This piston drives the rod of a small double-acting air gripper, five million cycles a year. Heights are from its lower stop face.

- Cylinder: 20 mm bore, flat floor, 3.5 mm travel, 8 bar (251 N).
- Air enters through 0.5 mm holes in the bore wall. At the bottom of travel the lower hole is at height 4; at the top of travel the upper one is at height 32.5.
- Rod from above: 7 mm shank with its shoulder at height 29.5, then an M5 threaded end 9 mm long.
- A 14 mm sleeve round the rod rests on the piston at height 33 and takes the upper stop's force.
- Carries a seal for a 14 mm groove 2.5 mm wide, a split guide ring 20 × 17 × 4, and two magnet half rings 19.4 × 12.1 × 5.
- Leave little dead air volume.
- Quantity: 1,000 a year.

Everything is round about one axis, so the piston is turned from 6061-T6 bar, with lands, grooves, pilot and thread in one chucking to keep them concentric. It is anodised.

A 12 mm foot, 5 mm high, meets the floor. It keeps the lower air hole open at height 4 while filling part of the chamber. The full diameter ends at height 30, below the upper hole, and a 14 mm neck fills the space up to the sleeve.

The lands are 19.6 mm, 0.2 mm clear of the bore all round, so the guide ring does the running. The magnet groove is cut to 12 mm diameter and leaves 3.5 mm of wall round the M5 thread. The rod's shank enters a 7.03 mm pilot 3.5 mm deep, which centres it better than the thread would. On the floor, 220 N over the foot's 11 mm face is 2.3 MPa.

The model, in CadQuery:

```python
"""Piston."""

from math import radians, tan
import cadquery as cq

EDGE_BREAK = 0.3
DRILL_POINT = 140
PISTON_D, PISTON_L = 19.6, 33
FOOT_D, FOOT_H = 12, 5
CROWN_Z = 30
NECK_D = 14  # foot, neck and sleeve fill the chambers, so that the throttles take hold
PISTON_CHAMFER = 0.5
BAND_GROOVE_Z, BAND_GROOVE_W, BAND_GROOVE_D = 8, 4.2, 17
SEAL_GROOVE_Z, SEAL_GROOVE_W, SEAL_GROOVE_D = 14, 2.5, 14
MAGNET_GROOVE_Z, MAGNET_GROOVE_W, MAGNET_GROOVE_D = 19, 5.2, 12
GROOVES = {"guide band": (BAND_GROOVE_Z, BAND_GROOVE_W, BAND_GROOVE_D), "seal": (SEAL_GROOVE_Z, SEAL_GROOVE_W, SEAL_GROOVE_D),
           "magnet": (MAGNET_GROOVE_Z, MAGNET_GROOVE_W, MAGNET_GROOVE_D)}
PILOT_L, PILOT_PLAY = 3.5, 0.03
PISTON_THREAD_L, PISTON_DRILL_L = 10.5, 13
ROD_D = 7
ROD_THREAD = 5
ROD_PITCH = 0.8


def point_length(d, angle=DRILL_POINT):
    """Length of a drill's cone."""
    return d / 2 / tan(radians(angle / 2))


drill_d = ROD_THREAD - ROD_PITCH
pilot_z = PISTON_L - PILOT_L

foot = cq.Workplane("XY").circle(FOOT_D / 2).extrude(FOOT_H).faces("<Z").edges().chamfer(PISTON_CHAMFER)
neck = (
    cq.Workplane("XY", origin=(0, 0, CROWN_Z))
    .circle(NECK_D / 2)
    .extrude(PISTON_L - CROWN_Z)
    .faces(">Z")
    .edges()
    .chamfer(PISTON_CHAMFER)
)
piston = (
    cq.Workplane("XY", origin=(0, 0, FOOT_H))
    .circle(PISTON_D / 2)
    .extrude(CROWN_Z - FOOT_H)
    .faces("|Z")
    .edges()
    .chamfer(PISTON_CHAMFER)
    .union(foot)
    .union(neck)
)
for z, w, d in GROOVES.values():
    piston = piston.cut(cq.Workplane("XY", origin=(0, 0, z)).circle(PISTON_D).circle(d / 2).extrude(w))

# Pilot and thread for the rod
piston = (
    piston.faces(">Z")
    .workplane(origin=(0, 0, PISTON_L))
    .cskHole(ROD_D + PILOT_PLAY, ROD_D + PILOT_PLAY + 2 * EDGE_BREAK, 90, depth=PILOT_L)
    .faces(">Z")
    .workplane(offset=-PILOT_L, origin=(0, 0, PISTON_L))
    .hole(ROD_THREAD, PISTON_THREAD_L)
)
drill_end = pilot_z - PISTON_DRILL_L
drill = (
    cq.Workplane("XZ")
    .polyline([(0, pilot_z), (drill_d / 2, pilot_z), (drill_d / 2, drill_end), (0, drill_end - point_length(drill_d))])
    .close()
    .revolve(360, (0, 0, 0), (0, 1, 0))
)

result = piston.cut(drill)
```
